Background: the soldered ends of a drone motor's three phase leads are reached through a window in the controller's cast case. This part closes the window.

Requirements, from the window's middle on the case's flat top:
- The window is 14 × 34 mm.
- Four tapped M3 holes lie at ±7.6 and ±22.6 mm, with 4.5 mm of thread.
- A foam gasket 1.3 mm thick lies between, with its long sides from 7.7 to 11.1 mm off the middle; it seals at a gap of 0.8 mm.
- The leads' ends are soldered to a board whose upper face lies 15 mm below the case's face, so they need no headroom above it.
- M3 socket screws have 5.5 mm heads, which need a flat seat.
- Rotor wash, spray and hosing, 0 to 40 °C.
- Dealers take it off and refit it.
- Two go on each of four controllers: 160,000 a year.

The gasket only works at its set gap, so a rim 1 mm wide and 0.8 mm high runs round the cover's edge and lands on the case. The screws then pull plastic on to metal, and the foam always ends at the same squeeze.

The cover is 24.4 × 55 mm and 3 mm thick, moulded in glass-filled nylon, which stays stiff between screws 45 mm apart. Its middle is raised by 2 mm and hollowed by 2.4 mm from below. That makes it about twice as stiff lengthwise as a flat 3 mm plate, for almost the same plastic, and keeps the wall at 2.6 mm, close to the rest, so it doesn't sink. The hollow is 18 mm wide and reaches over the foam's inner edge: beside it only the outer 2.1 mm of the foam's 3.4 mm is squeezed, and that strip makes the seal. The raised part ends 18.5 mm from the middle, which leaves the screw heads more than 1 mm.

With an M3 × 8 screw, 3.8 mm of cover and gap leave 4.2 mm in the thread. Everything draws in one direction, so the mould is a plain two-part one.

The part in OpenSCAD (millimetres):

```openscad
// Terminal cover. z = 0 is its underside within the rim, 0.8 mm above the case's flat top.

$fn = 96;
eps = 0.01;

GASKET_GAP = 0.8;
GASKET_RIM = 1;
CLEAR_M3 = 3.4;

HATCH_L = 24.4;
HATCH_W = 55;
HATCH_T = 3;
HATCH_SCREWS = [7.6, 22.6];

// A block with rounded corners, l x w at z = 0, that narrows by the draft on its way up.
// It can reach below z = 0 with the same slope.
module pad(l, w, r, height, draft = 0, below = 0) {
    hull()
        for (x = [-1, 1], y = [-1, 1])
            translate([x * (l / 2 - r), y * (w / 2 - r), -below])
                cylinder(h = height + below,
                         r1 = r + below * tan(draft),
                         r2 = r - height * tan(draft));
}

// A drafted plate with a straight rim under it, round its gasket.
module lid(l, w, r, thickness, draft, gap = GASKET_GAP) {
    difference() {
        hull() {
            pad(l, w, r, thickness, draft);
            translate([0, 0, -gap])
                pad(l, w, r, gap);
        }
        translate([0, 0, -gap])
            pad(l - 2 * GASKET_RIM, w - 2 * GASKET_RIM, r - GASKET_RIM, gap, below = eps);
    }
}

module terminal_cover() {
    difference() {
        union() {
            lid(HATCH_L, HATCH_W, 3.5, HATCH_T, 3);
            translate([0, 0, HATCH_T])
                pad(HATCH_L - 2, 37, 2, 2, 20, below = eps);
        }
        pad(18, 33, 2, 2.4, 10, below = eps);
        for (x = [-1, 1], y = [-1, 1])
            translate([x * HATCH_SCREWS[0], y * HATCH_SCREWS[1], -eps])
                cylinder(h = HATCH_T + 2 * eps, d = CLEAR_M3);
    }
}

terminal_cover();
```
